- First gear of a small toy drive: it takes the power off the motor.
- Datum: the free end of the motor's shaft, measured toward the motor.
- Shaft: 2 mm steel, knurled at its end. A gearbox wall begins at 7.8 mm; the first 0.4 mm of the shaft lies in a 5 mm hole.
- Mating gear: nylon, 24 teeth, module 0.5, 20 degrees, profile shift -0.4. Its axis is parallel at 8.0 mm, and its teeth lie at 3.8 to 6.2 mm.
- Ratio wanted: 3:1 down.
- Duty: 6,000 rpm at 0.8 mN m, more for moments when the toy is held. Light grease, indoors.
- Quantity: 100,000 a year.
- It must not work loose or stand out past the shaft's end.

A ratio of 3:1 against 24 teeth means 8 teeth, which would be badly undercut in standard form. A profile shift of +0.4 thickens their roots, and with the wheel's -0.4 the axes stay at 8.0 mm.

The teeth run from 3.2 to 7.2 mm, so they cover the wheel with at least 0.6 mm on each side and stay 0.6 mm off the gearbox wall. A 4 mm hub fills the rest of the shaft and ends flush with it, which makes the depth easy to see when pressing. The bore of 1.95 mm grips the knurl. About 0.6 mm of wall remains under the tooth roots, so a tighter press would risk splitting it.

Running load on a tooth is only 0.8 / 2 = 0.4 N. Moulded acetal carries that, runs quietly on nylon and needs no cutting at this volume.

The model, in CadQuery:

```python
"""Motor pinion. Pressed on until its hub is flush with the end of the motor's shaft."""

import math
import cadquery as cq

PIN_DRAFT = 0.6
MODULE, SHIFT, BACKLASH = 0.5, 0.4, 0.06
MOTOR_T = 8
PINION_T = 10
SHAFT = 2


def sin(degrees):
    return math.sin(math.radians(degrees))


def cos(degrees):
    return math.cos(math.radians(degrees))


def tan(degrees):
    return math.tan(math.radians(degrees))


def turned(points):
    """A half section of (radius, height) revolved about z."""
    return cq.Workplane("XZ").polyline(points).close().revolve(360, (0, 0), (0, 1))


def involute(degrees):
    return tan(degrees) - math.radians(degrees)


def gear_sizes(teeth):
    """Pitch, base, root and tip radius. Pinions are shifted out, and their wheels in."""
    r = MODULE * teeth / 2
    shift = SHIFT if teeth <= PINION_T else -SHIFT
    return r, r * cos(20), r + MODULE * (shift - 1.25), r + MODULE * (1.1 if shift > 0 else 1 + shift)


def half_tooth(teeth, radius):
    """Half the angle that a tooth takes up at that radius, in degrees."""
    r, base_r, _, _ = gear_sizes(teeth)
    thick = MODULE * (math.pi / 2 + 2 * tan(20) * (SHIFT if teeth <= PINION_T else -SHIFT)) - BACKLASH
    return math.degrees(thick / (2 * r) + involute(20) - involute(math.degrees(math.acos(min(base_r / radius, 1)))))


def spur(teeth, z0, z1, phase=0):
    """Involute teeth; with phase 0 one points along x."""
    _, base_r, root, tip = gear_sizes(teeth)

    def spot(radius, angle):
        return radius * cos(angle), radius * sin(angle)

    profile = cq.Workplane("XY", origin=(0, 0, z0))
    for k in range(teeth):
        middle = 360 * (k + phase) / teeth
        rise, fall = [
            [spot(r, middle + way * half_tooth(teeth, r)) for r in (base_r, (base_r + tip) / 2, tip)]
            for way in (-1, 1)
        ]
        feet = [spot(root, middle + way * half_tooth(teeth, base_r)) for way in (-1, 1)]
        profile = profile.lineTo(*feet[0]) if k else profile.moveTo(*feet[0])
        profile = (
            profile.lineTo(*rise[0])
            .threePointArc(rise[1], rise[2])
            .lineTo(*fall[2])
            .threePointArc(fall[1], fall[0])
            .lineTo(*feet[1])
        )
    return profile.close().extrude(z1 - z0)


def bore(d, z0, z1):
    """A plain bore with a lead-in at its start."""
    way = math.copysign(1, z1 - z0)
    return turned([(0, z0), (d / 2 + 0.3, z0), (d / 2, z0 + 0.3 * way), (d / 2, z1), (0, z1)])


def hub(d, z0, z1):
    """d across at z0, narrowing toward z1 by the draft angle."""
    return turned([(0, z0), (d / 2, z0), (d / 2 - abs(z1 - z0) * tan(PIN_DRAFT), z1), (0, z1)])


result = (
    spur(MOTOR_T, 3.2, 7.2, 0.5)
    .union(hub(4, 3.2, 0))
    .cut(bore(SHAFT - 0.05, 7.2, 0))
)
```
